Fixed on the shaft of a small servo motor, this pinion drives the first wheel of the gear train at up to 32,500 rpm and 5.4 mN m. The shaft measures 1.494 to 1.498 mm and ends 2.4 mm above the motor's front face. The wheel has 50 teeth of module 0.3, 20 degrees, shifted inward by 0.4 module; its axis is 9.0 mm away and its teeth lie 1.3 to 2.1 mm above the same face. The motor is fitted through a 4.21 mm hole with the pinion already on, and a roof stands 2.7 mm above the face. The teeth are greased and work from -20 to +60 °C; 30,000 are needed a year.

A 9.0 mm centre distance and 50 teeth leave 10 for the pinion. So few would be undercut, so I shift them outward by 0.4 module, which matches the wheel's inward shift. The tips then measure 3.84 mm and pass the 4.21 mm hole with 0.18 mm a side.

The tooth load is only 5.4 / 1.5 = 3.6 N, so brass is strong enough, and it turns and hobs easily. The blank is turned and drilled from bar, reamed, then hobbed on its bore, so teeth and bore run true.

The bore is 1.48 H7, which gives 0.004 to 0.018 mm of press. Even the loosest fit holds roughly 50 mN m. At the tightest the brass yields a little but does not crack. The length is 1.4 mm, so the teeth overlap the wheel's 0.8 mm face by 0.3 at each end. One end of the bore is countersunk to start the press.

CAD program (FreeCAD, mm):

```python
"""Motor pinion. z = 0 is the end flush with the shaft's tip, 2.4 mm above the motor's front face, and z runs towards the motor: the countersunk end faces it."""

import FreeCAD as App
import Part
from FreeCAD import Vector
from math import acos, cos, pi, radians, sin, tan

PRESSURE_ANGLE, PINION_BACKLASH = 20, 0.01
PINION = dict(module=0.3, teeth=10, shift=0.4, backlash=PINION_BACKLASH)  # motor to first gear
MOTOR_PINION_BORE = 1.48  # H7, pressed on the motor's shaft, which is g5, 1.494 to 1.498
LEAD_IN = 0.1
MOTOR_PINION_L = 1.4


def polar(radius, angle):
    return Vector(radius * cos(angle), radius * sin(angle), 0)


def tip_diameter(module, teeth, shift):
    return module * (teeth + 2 + 2 * shift)


def gear_outline(module, teeth, shift, backlash):
    """Involute spur teeth, one of them on +x. Each flank is an arc through three points of the involute, and the root is rounded."""
    pressure = radians(PRESSURE_ANGLE)
    base = module * teeth / 2 * cos(pressure)
    tip = tip_diameter(module, teeth, shift) / 2
    root = tip - 2.25 * module
    heel = root + 0.25 * module
    foot = max(base, heel)
    thickness = module * (pi / 2 + 2 * shift * tan(pressure)) - backlash

    def half_tooth(radius):
        local = acos(min(base / radius, 1))
        return thickness / (module * teeth) + tan(pressure) - pressure - tan(local) + local

    flank = [(r, half_tooth(r)) for r in (foot, (foot + tip) / 2, tip)]
    pitch, foot_angle, tip_angle = 2 * pi / teeth, flank[0][1], flank[-1][1]
    outline = []
    for k in range(teeth):
        mid = k * pitch
        if foot > heel:
            outline.append(Part.LineSegment(polar(heel, mid - foot_angle), polar(foot, mid - foot_angle)))
        outline.append(Part.Arc(*[polar(r, mid - half) for r, half in flank]))
        outline.append(Part.Arc(polar(tip, mid - tip_angle), polar(tip, mid), polar(tip, mid + tip_angle)))
        outline.append(Part.Arc(*[polar(r, mid + half) for r, half in reversed(flank)]))
        if foot > heel:
            outline.append(Part.LineSegment(polar(foot, mid + foot_angle), polar(heel, mid + foot_angle)))
        outline.append(Part.Arc(polar(heel, mid + foot_angle), polar(root, mid + pitch / 2), polar(heel, mid + pitch - foot_angle)))
    return Part.Face(Part.Wire([curve.toShape() for curve in outline]))


def pinion(gear, length, bore):
    piece = gear_outline(**gear).extrude(Vector(0, 0, length))
    piece = piece.cut(Part.makeCylinder(bore / 2, length))
    return piece.cut(Part.makeCone(bore / 2, bore / 2 + LEAD_IN, LEAD_IN, Vector(0, 0, length - LEAD_IN)))


MOTOR_PINION = dict(gear=PINION, length=MOTOR_PINION_L, bore=MOTOR_PINION_BORE)

result = pinion(**MOTOR_PINION)
Part.show(result)
```
